- Carries the parts of a microwave reactor, about 110 N, inside a plastic housing.
- Datum, mm: x from the middle, y rearward, z from the bench.
- Housing posts end at z = 15: M4 at (±75, −140), (±100, 185).
- On the floor: cavity, M5 at (±98, −86), (0, 97); high-voltage supply, M4 on 56 × 110 about (−73, 92); contactor, M4 at (−12, 118), (−12, 158); circuit board, M3 on 90 × 54 about (60, 142).
- At the rear, y = 215: two 80 mm fans at x = ±50, z = 108; C14 inlet at (−50, 44), cut-out 47.5 × 27.5, M3 60 apart; M12 socket at (50, 44); docking screws, M4 at (±85, 155).
- Housing cover: M4 at (±80, 198), bearing on z = 177.
- Room: |x| ≤ 145, narrowing to 105 at the rear; in front an ellipse, half-width 150, reaching 90 ahead of y = −80.
- Must be earthed. 300 a year.

One galvanised blank, 2 mm thick, is laser cut and folded into floor, side rims, rear wall and a top leg. That puts floor and rear on one earthed piece of metal with no joints between them. The zinc stays bare, so an earth stud makes contact directly.

- The floor is 240 mm wide over its rims. Its front corners are cut back to 84 mm from the middle to follow the housing's curve.
- Rims 20 mm high along the sides stiffen it under the 110 N.
- The rear wall is 200 mm wide and rises to z = 177. There a 30 mm leg folds forward and takes the cover's two screws.
- Fan grilles are cut straight into the wall as 4 mm slots, too narrow for a finger, so no separate guards are needed.
- Clinched nuts and standoffs take the housing, cover, docking and circuit-board screws.

The model, in build123d:

```python
"""Reactor chassis."""

import math
from functools import cache
from build123d import *

UP = (0, 0, 1)
BOTH = (-1, 1)
SHEET, BEND_R, RELIEF = 2, 2, 2
BEND = SHEET + BEND_R
CLEAR = {3: 3.4, 4: 4.5, 5: 5.5, 8: 8.3, 12: 12.3, 20: 20.3}
CLINCH_HOLE = {3: 4.2, 4: 5.4}
STANDOFF_HOLE = {3: 4.2, 4: 7.1}
FAN_BOLTS = 71.5
FAN_BORE = 76
INLET_CUT, INLET_BOLTS = (47.5, 27.5), 60  # IEC C14 inlet with switch and fuse
DOCK_X = 85
DOCK_BOLT_Y = 220
DOCK_Z = 155
REACTOR_FEET = [(s * x, y) for x, y in ((75, -140), (100, 185)) for s in BOTH]
CHASSIS_Z, CHASSIS_HALF, CHASSIS_Y, CHASSIS_NOSE, CHASSIS_RIM = 15, 120, (-151, 215), (84, -105), 20
BACK_HALF = 100
BACK_LEG = 30
BACK_ROW_Z = 44
BACK_FAN_Z = 108
BACK_X = 50
REAR_WELLS = [(s * 80, 198) for s in BOTH]
POWER_AT = (-73, 92)
POWER_BOLTS = (56, 110)
DRIVER_AT = (60, 142)
DRIVER_BOLTS = (90, 54)
CONTACTOR_AT = (-12, 138)
CONTACTOR_BOLTS = ((0, -20), (0, 20))
CAVITY_Y = -86
CAVITY_TOP = 172
LID_T = 5
LID_TOP = CAVITY_TOP + LID_T
BOSS_R = 98
END_BOSS_Y = 183
BOSSES = [*[(BOSS_R * math.cos(math.radians(a)), BOSS_R * math.sin(math.radians(a))) for a in range(0, 360, 60)], (0, END_BOSS_Y)]
PADS = [BOSSES[0], BOSSES[3], BOSSES[6]]


def corners(width, depth):
    return [(s * width / 2, t * depth / 2) for s in BOTH for t in BOTH]


def fold(plane, line, radii=(), thickness=SHEET):
    """The section of bent sheet: line is one face of it, with sharp corners, and the sheet lies to its left."""
    near = [Vector(p) for p in line]
    lefts = [(b - a).normalized().rotate(Axis.Z, 90) for a, b in zip(near, near[1:])]
    far = [p + thickness * (m + n) / (1 + m.dot(n)) for p, m, n in zip(near, lefts[:1] + lefts, lefts + lefts[-1:])]
    with BuildSketch(plane) as section:
        Polygon(*near, *far[::-1], align=None)
        for k, radius in enumerate(radii or [BEND_R] * (len(near) - 2), 1):
            inside, outside = (far[k], near[k]) if lefts[k - 1].cross(lefts[k]).Z > 0 else (near[k], far[k])
            fillet(section.vertices().sort_by_distance(inside)[0], radius)
            fillet(section.vertices().sort_by_distance(outside)[0], radius + thickness)
    return section.sketch


def flange(start, end, out, up, leg):
    """A square flange whose outer corner runs from start to end, on a plate that ends one bend short of it, toward out."""
    with BuildPart() as piece:
        section = fold(Plane(start, x_dir=out, z_dir=Vector(out).cross(Vector(up))), [(-BEND - 1, 0), (0, 0), (0, leg)])
        extrude(section, amount=math.dist(start, end), dir=Vector(end) - Vector(start))
    return piece.part


def holes(plane, points, diameter, depth=SHEET):
    """Round holes that go down from plane."""
    with BuildPart() as tool:
        with BuildSketch(plane):
            with Locations(*points):
                Circle(diameter / 2)
        extrude(amount=-depth)
    return tool.part


def grille(pitch=7, width=4):
    """Slots over a fan, too narrow for a finger."""
    with BuildSketch() as slots:
        for k in range(-4, 5):
            with Locations((0, k * pitch)):
                SlotOverall(2 * math.sqrt((FAN_BORE / 2 - 2) ** 2 - (k * pitch) ** 2), width)
        with Locations(*corners(FAN_BOLTS, FAN_BOLTS)):
            Circle(CLEAR[4] / 2)
    return slots.sketch


def inlet_cutout():
    with BuildSketch() as cutout:
        RectangleRounded(*INLET_CUT, 1)
        with GridLocations(INLET_BOLTS, 0, 2, 1):
            Circle(CLINCH_HOLE[3] / 2)
    return cutout.sketch


def level(z):
    return Plane.XY.offset(z)


def facing_front(y):
    """Sketches on it read (x, z)."""
    return Plane.XZ.offset(-y)


DOCK_BOLTS, DOCK_POSTS = [[(s * DOCK_X, v) for s in BOTH] for v in (DOCK_BOLT_Y, DOCK_Z)]


def around(centre, points):
    return [(centre[0] + x, centre[1] + y) for x, y in points]


SPACERS = around((0, CAVITY_Y), PADS)


@cache
def make_reactor_chassis():
    (front, back), top, half = CHASSIS_Y, CHASSIS_Z + SHEET, CHASSIS_HALF - BEND
    with BuildPart() as chassis:
        with BuildSketch(level(top)):
            side = [(CHASSIS_NOSE[0], front), (half, CHASSIS_NOSE[1]), (half, back - 16), (BACK_HALF + RELIEF, back - BEND)]
            Polygon(*side, *[(-x, y) for x, y in side[::-1]], align=None)
            for points, d in [(REACTOR_FEET, CLINCH_HOLE[4]), (SPACERS, CLEAR[5]), (around(POWER_AT, corners(*POWER_BOLTS)), CLEAR[4]),
                              (around(CONTACTOR_AT, CONTACTOR_BOLTS), CLEAR[4]), (around(DRIVER_AT, corners(*DRIVER_BOLTS)), STANDOFF_HOLE[3])]:
                with Locations(*points):
                    Circle(d / 2, mode=Mode.SUBTRACT)
        extrude(amount=-SHEET)
        for s in BOTH:
            add(flange((s * CHASSIS_HALF, CHASSIS_NOSE[1] + RELIEF, CHASSIS_Z), (s * CHASSIS_HALF, back - 40, CHASSIS_Z), (s, 0, 0), UP, CHASSIS_RIM))
        line = [(back - BEND - 1, CHASSIS_Z), (back, CHASSIS_Z), (back, LID_TOP), (back - BACK_LEG, LID_TOP)]
        extrude(fold(Plane.YZ, line), amount=BACK_HALF, both=True)
        add(holes(level(LID_TOP), REAR_WELLS, CLINCH_HOLE[4]), mode=Mode.SUBTRACT)
        with BuildSketch(facing_front(back)):
            with Locations(*[(s * BACK_X, BACK_FAN_Z) for s in BOTH]):
                add(grille())
            with Locations((-BACK_X, BACK_ROW_Z)):
                add(inlet_cutout())
            for points, d in (([(0, BACK_ROW_Z)], 4), ([(BACK_X, BACK_ROW_Z)], CLEAR[12]), (DOCK_POSTS, STANDOFF_HOLE[4])):
                with Locations(*points):
                    Circle(d / 2)
        extrude(amount=SHEET, mode=Mode.SUBTRACT)
    return chassis.part


result = make_reactor_chassis()
```
